Inside each track frame of a small tracked machine, a recoil spring backs the front idler, and lets it give way when a stone jams in the rubber belt; a grease cylinder ahead of the spring keeps the belt tight. This part is the spring's fixed seat. Take the spring's axis as datum: the frame's two side plates have inner faces 70 mm to either side, and the underside of its top plate is 102 mm above. The spring is 88 mm outside and 52 mm inside, and presses with 15 kN as fitted and 26 kN at full recoil. A 30 mm rod runs through it and slides up to 25 mm through the part; a nut 46 mm across flats on the rod's far end bears on the part's back and holds the preload. At 25 mm a shoulder on the rod, 50 mm across and inside the spring, strikes the part's front and ends the recoil. With the track stalled in reverse, both runs of the belt pull on the idler with up to 16.4 kN each, so 33 kN reaches the part, 7 kN of it through the shoulder. Mud and stones get in. Yearly need: 24.

The seat has to pass 33 kN into the frame, so it is a plate welded to both side plates and to the top plate. It is laser-cut from 15 mm S355, 140 mm wide to fill the frame and 152 mm high.

Thickness follows from bending across the hole. Taken as merely resting on the side plates, half the spring's load, 13 kN, acts on an arm of about 48 mm, and half the shoulder's, 3.5 kN, on one of about 57 mm. The section left beside the hole is 120 x 15 mm, which gives about 180 MPa, half the 355 MPa at which the steel yields. The welded edges lower that.

The lower edge is 50 mm below the axis, 6 mm past the spring's rim, so the whole coil is backed. The hole is 32 mm. That leaves the rod 1 mm all round to slide with some dirt on it, and still gives the nut a broad face to pull against.

CAD program (build123d, mm):

```python
"""Spring bulkhead."""

from math import asin, atan2, cos, degrees, dist, radians, sin, tan
from build123d import *

def polar(radius, angle, centre=(0, 0)):
    return centre[0] + radius * cos(radians(angle)), centre[1] + radius * sin(radians(angle))


def heading(start, end):
    return degrees(atan2(end[1] - start[1], end[0] - start[0]))


FRAME_T = 8
TRACK_INSIDE = 70
TRACK_TOP = 110
TENSIONER_ROD = 30
BULKHEAD_T = 15


def outline(*corners):
    """A face of lines and arcs: a corner (x, y) is sharp, (x, y, r) is rounded, and (x, y, r, "eye") goes round a centre."""
    corners, lines, arcs = list(corners), [], []
    if sum(a[0] * b[1] - a[1] * b[0] for a, b in zip(corners, corners[1:] + corners[:1])) < 0:
        corners.reverse()
    for a, b in zip(corners, corners[1:] + corners[:1]):
        ra, rb = (corner[2] if len(corner) == 4 else 0 for corner in (a, b))
        way = heading(a, b) + degrees(asin((ra - rb) / dist(a[:2], b[:2])))
        lines.append([polar(ra, way - 90, a), polar(rb, way - 90, b), way])
    for corner, before, after in zip(corners, lines[-1:] + lines, lines):
        if len(corner) == 3:
            setback = corner[2] * abs(tan(radians(after[2] - before[2]) / 2))
            before[1], after[0] = polar(-setback, before[2], corner), polar(setback, after[2], corner)
        if len(corner) > 2:
            arcs.append(Edge.make_tangent_arc(before[1], polar(1, before[2]), after[0]))
    return Face(Wire([Edge.make_line(a, b) for a, b, _ in lines if dist(a, b) > 1e-6] + arcs))


def oblong(x0, x1, y0, y1, radius=0):
    return outline(*((x, y, radius) if radius else (x, y) for x, y in ((x0, y0), (x1, y0), (x1, y1), (x0, y1))))


def plate(sketch, thickness, mode=Mode.ADD):
    extrude(sketch, thickness / 2, both=True, mode=mode)


def holes(diameter, points, low=-100, high=100, plane=Plane.XY):
    with Locations(*(plane.offset((low + high) / 2) * Pos(*point) for point in points)):
        Cylinder(diameter / 2, high - low, mode=Mode.SUBTRACT)


with BuildPart() as piece:
    plate(oblong(-TRACK_INSIDE, TRACK_INSIDE, -50, TRACK_TOP - FRAME_T), BULKHEAD_T)
    holes(TENSIONER_ROD + 2, [(0, 0)])

result = piece.part
```
